The parking lock of a furnace shutter is worked by a small round air cylinder, and a bracket must hold it under the lift plate with its axis 27 mm below the plate's underside. The cylinder has a Ø15 body and, in front of its shoulder, an M8 x 1 nose 8 long with a nut 4 thick; the plate has two M3 threads 12 mm behind the shoulder, 4 to either side of the axis, and a guide bush's flange stands 10.5 to one side. At 0.6 MPa the piston pushes with 47 N, and its pin must run freely in a separate bore with 0.08 of play; 120 a year are needed, without paint or zinc.

An angle of 3 mm 304 sheet, laser cut and bent once, joins the two faces. Stainless steel needs no coating here. Sheet and nut take 7 of the nose's 8 mm.

The leg is loaded 24 mm below the foot: 47 x 24 / 27 mm³ = 42 MPa. Stiffness decides the thickness. At 3 mm the leg gives about 0.03 under the piston's push; at 1.5 it would give eight times as much and tilt the cylinder against the pin's bore.

The nose hole is Ø9 for an M8 nose, so the cylinder can line up with that bore before its nut is tightened. The foot runs back over the cylinder to the two M3 threads.

The width is 18, which leaves 1.5 to the guide bush's flange. The bend's inside radius is 3, one sheet thickness.

The model, in build123d:

```python
"""Lock bracket."""

from build123d import *

CLEAR = {2: 2.4, 3: 3.4, 4: 4.5, 5: 5.5, 6: 6.6, 8: 9}
SHEET = 1.5
LIFT_Z = 150
DRIVE_Z = 123
LOCK_BRACKET_W, LOCK_BRACKET_T, LOCK_NOSE_HOLE, LOCK_FOOT, LOCK_FOOT_HOLES = 18, 3, 9, 18, [(12, -4), (12, 4)]
HIGH = (Align.CENTER, Align.CENTER, Align.MAX)


def facing(at, way):
    """A place whose z points out of a face."""
    return Location(Plane(origin=at, z_dir=way))


def drill(d, depth):
    """A hole at each of the current places."""
    Cylinder(d / 2, depth, align=HIGH, mode=Mode.SUBTRACT)


def corners(sketch, *points):
    """The sketch's corners nearest to the points."""
    return [sketch.vertices().sort_by_distance((*p, 0))[0] for p in points]


def angle_section(plane, leg, foot, t=SHEET):
    """The section of a bent bracket: its heel at the plane's origin, the foot along x and the leg along y."""
    with BuildSketch(plane) as section:
        Polygon((0, 0), (foot, 0), (foot, t), (t, t), (t, leg), (0, leg), align=None)
        fillet(corners(section, (t, t)), t)
        fillet(corners(section, (0, 0)), 2 * t)
    return section.sketch


drop, t = LIFT_Z - DRIVE_Z, LOCK_BRACKET_T
with BuildPart() as bracket:
    extrude(angle_section(Plane((-t, 0, 0), (1, 0, 0), (0, 1, 0)), drop + LOCK_BRACKET_W / 2, LOCK_FOOT + t, t), LOCK_BRACKET_W / 2, both=True)
    with Locations(*LOCK_FOOT_HOLES):
        drill(CLEAR[3], t)
    with Locations(facing((0, 0, -drop), (1, 0, 0))):
        drill(LOCK_NOSE_HOLE, t)

result = bracket.part
```
